To cover the joint of a toy robot's arm, a round shell of 11.5 mm radius is wanted that swings with the arm and keeps the joint's friction ring squeezed. Take the ball's centre as datum, with distances along the pivot. The body's face is 5.5 mm inboard. Against it lies an O-ring, 10.5 mm inside, whose 1.5 mm cord should be squeezed by about a fifth. The arm's hub is 10.5 mm thick and carries an 11.7 mm knob that starts 1.4 mm inboard. The upper arm leaves 7 mm outboard with a radius of 4.9 mm and grows to 5.8 mm by 6 mm forward and to 7.6 mm at the elbow. At the elbow, 6.5 mm outboard and 13 mm forward, the forearm's cuff begins with a radius of 7.9 mm. It points 11° inward, which brings its inboard edge back to 11.6 mm forward, and the shell must clear it. The shell has to slide on from the inboard end before the arm is fitted. Per year, 200,000.

The shell is held between the ring and the knob, so it needs no fixing of its own. An inner sleeve with a 10.65 mm bore, 2.9 mm long, slides on the hub until it meets the knob. Its inboard face then stands 1.18 mm from the body, which squeezes the 1.5 mm cord by 0.32 mm, 21%.

The outer rim ends 0.3 mm short of the body, so only the ring touches. Past the sleeve the bore opens to 11.85 mm for the knob.

A slot, open outward, lets the upper arm enter as the shell is slid on, with 0.25 mm of room round it. Toward the elbow the slot widens further, to clear the thicker arm and the cuff's inboard edge. The arm in this slot also makes the shell turn with it.

It is moulded in ABS. A ring-shaped hollow separates the sleeve from the outer ball, because one solid mass there would sink and spoil the round surface.

The part in CadQuery (millimetres):

```python
"""Shoulder."""

import cadquery as cq
from math import radians, tan

RIB_DRAFT = 0.6
RUN = 0.15
SHOULDER_X = 43.5
SHOULDER_R = 11.5
ARM_SEAT = (35.2, 38)  # the body's bearing, inside and outside
ARM_HUB_D = 10.5
ARM_KNOB_D, ARM_GRIP = 11.7, 2.9  # the shoulder slides on the hub, and the O-ring holds it against the knob
RING_CORD, RING_SQUEEZE = 1.5, 0.32  # greased O-rings 10.5 x 1.5 at shoulders and wrists
ELBOW = (6.5, 13)
CUFF_BACK_R = 7.9


def slope(angle):
    return tan(radians(angle))


def turned(*corners):
    """A solid of revolution about x through corners (radius, x)."""
    return (
        cq.Workplane("XY")
        .polyline([(x, r) for r, x in corners])
        .close()
        .revolve(360, (0, 0, 0), (1, 0, 0))
    )


SEAT_OUT = ARM_SEAT[1] - SHOULDER_X
RING_SEAT = SEAT_OUT + RING_CORD - RING_SQUEEZE
KNOB_FROM = RING_SEAT + ARM_GRIP
UPPER_ARM = [(7, 0, 4.9), (6.9, 6, 5.8), (*ELBOW, 7.6)]  # outboard, forward, radius


def shoulder_slot():
    """The way for the upper arm, which comes in along the pivot."""
    wires = []
    for x, ahead, r in (*UPPER_ARM[:-1], (ELBOW[0], ELBOW[1] - 2.8, CUFF_BACK_R - 0.2), (*ELBOW, CUFF_BACK_R + 1.7)):
        r += 0.25
        section = (
            cq.Workplane("XZ", origin=(x, -ahead, 0))
            .moveTo(0, r)
            .threePointArc((-r, 0), (0, -r))
            .lineTo(9, -r - 0.3)
            .lineTo(9, r + 0.3)
            .close()
        )
        wires.append(section.val())
    return cq.Workplane(obj=cq.Solid.makeLoft(wires))


def shoulder_hollow():
    rim = SEAT_OUT + 0.3
    return turned((0, rim - 1), (9.1, rim - 1), (8.95, 3.5), (7.9, 5), (7.3, 5), (7.15, RING_SEAT), (0, RING_SEAT))


def shoulder_relief():
    """The bore for the knob, beyond the seat on the hub."""
    r = (ARM_KNOB_D + RUN) / 2
    more = (SHOULDER_R - KNOB_FROM) * slope(RIB_DRAFT)
    return turned((0, KNOB_FROM), (r, KNOB_FROM), (r + more, SHOULDER_R), (0, SHOULDER_R))


hub_bore = (
    cq.Workplane("YZ", origin=(RING_SEAT, 0, 0))
    .circle((ARM_HUB_D + RUN) / 2)
    .extrude(KNOB_FROM - RING_SEAT)
)

shoulder = (
    cq.Workplane("YZ")
    .sphere(SHOULDER_R)
    .rotate((0, 0, 0), (1, 0, 0), 180)
    .intersect(
        cq.Workplane("XY", origin=(SEAT_OUT + 0.3, 0, 0))
        .box(20 - (SEAT_OUT + 0.3), 40, 40, centered=(False, True, True))
    )
    .cut(shoulder_hollow())
    .cut(hub_bore)
    .cut(shoulder_relief())
    .cut(shoulder_slot())
)

result = shoulder
```
